- Protects a breaker's plastic side walls beside the contacts, where an arc starts. One is needed on each side.
- Datum: case centre at the rail face; x forward, y up, z from mid-width.
- Between the copper strips, which reach z ±5.5, and the side walls at ±7.6.
- Two plastic pegs, 2.4 in diameter at one side wall and tapering to 2.1 at the other, run across the case at (24.3, 0.3) and (13, 12.3). Both pass behind copper, out of the arc.
- Cover the space from the rear runner to the contacts: it slopes from (2.8, 2) up to (17.5, 11) and reaches forward to x 26.
- Walls around: x 2.3 at the rear, x 27.4 in front, y −4.2 below, y 17.5 above. Below, the rear runner's seat stands higher, up to y −3.3, from the rear wall to x 4.6. A slanted wall cuts the upper front corner, from (26, 17.5) to (27.4, 15.6).
- Arcs up to 4,500 A, a few milliseconds each.
- 4,000,000 a year.

Plastic beside an opening contact would burn and leave soot that conducts. Steatite stands the arc, insulates, and is cheap to dry-press and fire.

The piece is a flat plate 1.95 mm thick, the same all over, because the powder is pressed along one axis. It fills the 2.1 mm between copper and wall with 0.1 mm to spare on the copper's side.

The outline covers x 2.8 to 26.9 and y −2.8 to 17. The upper rear corner is cut away, since it lies behind the runner, where no arc burns. The upper front corner follows the slanted wall. All corners are rounded by 1 mm against chipping.

Two 2.6 mm holes drop over the pegs with 0.1 mm a side at the pegs' thick end and about 0.25 mm at the thin one, so the brittle plate is never pressed or clamped. The least web beside a hole is about 1.1 mm.

Both faces are plain, so the same piece fits left and right.

The part in build123d (millimetres):

```python
"""Arc shield. Lines the side wall beside the contacts.

X and Y are the case's. The plate is drawn from Z 0; in the case one lies from Z 5.6 to 7.55, the other from -7.55 to -5.6.
"""

from build123d import *

SHIELD, SHIELD_Z = [(2.8, -2.8), (26.9, -2.8), (26.9, 15.3), (25.6, 17), (15, 17), (2.8, 7)], (5.6, 7.55)
SHIELD_PEGS, SHIELD_PEG_R = [(24.3, 0.3), (13, 12.3)], 1.2


def outline(points):
    """A flat face through corners (x, y) or (x, y, radius)."""
    with BuildSketch() as sketch:
        with BuildLine():
            Polyline([p[:2] for p in points], close=True)
        make_face()
        for x, y, radius in (p for p in points if len(p) == 3):
            fillet(sketch.vertices().sort_by_distance((x, y, 0))[0], radius)
    return sketch.sketch


with BuildPart() as shield:
    with BuildSketch():
        add(outline([(*p, 1) for p in SHIELD]))
        with Locations(*SHIELD_PEGS):
            Circle(SHIELD_PEG_R + 0.1, mode=Mode.SUBTRACT)
    extrude(amount=SHIELD_Z[1] - SHIELD_Z[0])

result = shield.part
```
